This is the aircraft's half of a hand-operated camera coupling. Its upper face, the datum, lies under a 2 mm plate with four 3.4 mm holes on a 36 mm circle, at 45 degrees to the axes. The camera's half comes from below: a round nose of 51.92 mm diameter, 10.5 long, above a 58 mm shoulder that seats on this piece's lower face. On its -x side a 3 mm pin, 7.5 mm above the shoulder, reaches out to radius 28.5 and must find its place before the nut does. The nut has a 6 mm length of M60 x 1.5 thread above the shoulder, then a plain 60.6 mm mouth up to 12.5 mm, and must not shake loose. The camera weighs up to 3 kg and pulls with about 350 N in a hard landing. Allow 20 mm of height. Sixty a year, used outdoors.

Bore, thread and seating face must share one axis, or the nut will bind, so I turn the piece from 6061-T6 bar with bore and thread in one chucking.

It is 16 mm high. The 52 mm bore is 11 mm deep, half a millimetre more than the nose, so the shoulder always seats first. Above it a 5 mm web takes four M3 threads on the 36 mm circle, with a 24 mm eye in the middle.

Outside, a 66 mm flange, 3 thick, steadies the piece against the plate when the camera swings; the downward pull itself goes through the four screws. Below it a relief 3 mm wide and 57.6 mm across ends the thread and holds an O-ring of 2 mm cord. That stands 0.5 mm proud of the nut's plain mouth all round, and its drag stops the nut shaking loose.

The slot for the pin is 3.1 mm wide and flares to 6 at the lower face. The pin enters 9 mm before home and the thread catches at 6, so the camera is lined up before the nut turns. All surfaces are anodised against galling.

The part in FreeCAD (millimetres):

```python
"""Release socket, drawn upside down: z = 0 is the upper face, the datum, and z runs down toward the camera."""

import FreeCAD as App
import Part
from FreeCAD import Vector
from math import cos, radians, sin

KEY_SLOT = 3.1
KEY_MOUTH = 6
KEY_FLARE = 2.5
KEY_SPARE = 0.5


def polar(radius, angle):
    return radius * cos(radians(angle)), radius * sin(radians(angle))


def circle_of(radius, count, start=0):
    return [polar(radius, start + 360 * k / count) for k in range(count)]


RELIEF_W = 3
RELEASE_D, RELEASE_THREAD, RELEASE_BORE, RELEASE_L, RELEASE_FLANGE, RELEASE_WEB = 66, 60, 52, 16, 3, 5  # M60 x 1.5
RELEASE_EYE = 24
RELEASE_KEY = 7.5
RELEASE_XY = circle_of(18, 4, 45)


def outline(points):
    """A closed face through (u, v)."""
    corners = [Vector(u, 0, v) for u, v in points]
    return Part.Face(Part.makePolygon(corners + corners[:1]))


def rod(d, low, high, x, y):
    return Part.makeCylinder(d / 2, high - low, Vector(x, y, low))


def key_outline(deep):
    """A slot with a flared mouth at x = 0, for a pin that comes to rest at x = -deep."""
    end, half, mouth = -deep - KEY_SPARE, KEY_SLOT / 2, KEY_MOUTH / 2
    points = [(end, half), (-KEY_FLARE, half), (0, mouth), (KEY_MOUTH, mouth), (KEY_MOUTH, -mouth), (0, -mouth), (-KEY_FLARE, -half), (end, -half)]
    sides = Part.makePolygon([Vector(x, y, 0) for x, y in points])
    arc = Part.Arc(Vector(end, -half, 0), Vector(end - half, 0, 0), Vector(end, half, 0))
    return Part.Face(Part.Wire(sides.Edges + [arc.toShape()]))


def key_slot(mouth, deep, outside):
    """What the slot takes from the +x side of a tube that ends at z = mouth."""
    face = key_outline(deep)
    face.Placement = App.Placement(Vector(0, 0, mouth), App.Rotation(Vector(0, 1, 0), -90))
    return face.extrude(Vector(outside / 2 + 1, 0, 0))


def threaded_end(thread, flange_d, flange_z, length):
    """Flange face, relief and a male thread up to the mouth."""
    root = thread / 2 - 1.2
    return [(flange_d / 2, flange_z), (root, flange_z), (root, flange_z + RELIEF_W), (thread / 2, flange_z + RELIEF_W), (thread / 2, length - 1), (thread / 2 - 1, length)]


RELEASE_SOCKET_OUT = [(RELEASE_D / 2 - 0.5, 0), (RELEASE_D / 2, 0.5), *threaded_end(RELEASE_THREAD, RELEASE_D, RELEASE_FLANGE, RELEASE_L)]
RELEASE_SOCKET_IN = [(RELEASE_EYE / 2, 0), (RELEASE_EYE / 2, RELEASE_WEB), (RELEASE_BORE / 2, RELEASE_WEB), (RELEASE_BORE / 2, RELEASE_L - 0.5), (RELEASE_BORE / 2 + 0.5, RELEASE_L)]

socket = outline(RELEASE_SOCKET_OUT + RELEASE_SOCKET_IN[::-1]).revolve(Vector(0, 0, 0), Vector(0, 0, 1), 360)
slot = key_slot(RELEASE_L, RELEASE_KEY, RELEASE_THREAD)
slot.rotate(Vector(0, 0, 0), Vector(0, 0, 1), 180)
socket = socket.cut(slot)
for x, y in RELEASE_XY:
    socket = socket.cut(rod(3, 0, RELEASE_WEB, x, y))

result = socket
Part.show(result)
```
